A tuning peg is clamped through a guitar's headstock by a hexagon-headed bushing on the front. This part goes between the head and the lacquered wood.

- Hole in the wood: 10 mm.
- Bushing: plain 8.0 mm shank under a hexagon head 10 mm across flats.
- It must spread the clamping force on the wood, hide the hole's edge and sit centred by eye.
- Thickness: 0.9 mm at most, because it uses up thread length.
- The bushing turns on it while being tightened, to 2.5 N m at most.
- It is fitted by hand, either way up, and stays in view beside bright metal parts.
- Sweat and cleaning cloths reach it.
- Make 300,000 a year.

The hexagon is as wide across its flats as the hole, so alone it would touch the wood only at its corners. The washer has to bridge that gap and bear well outside the hole.

At 14.5 mm across it overlaps the wood by 2.25 mm all round, about 87 mm². The 8.2 mm bore is 0.2 mm larger than the shank, close enough to look centred and loose enough to drop on.

It is a flat steel ring, 0.8 mm thick. Pierced and blanked in one stroke of a compound die, bore and rim stay concentric. Tumbling takes off the burrs, so either face can lie on the lacquer. Chrome protects the steel and matches the parts around it.

CAD program (CadQuery, mm):

```python
"""Face washer."""

import cadquery as cq

FACE_D, FACE_BORE, FACE_T = 14.5, 8.2, 0.8

result = (
    cq.Workplane("XY")
    .circle(FACE_D / 2)
    .circle(FACE_BORE / 2)
    .extrude(FACE_T)
)
```
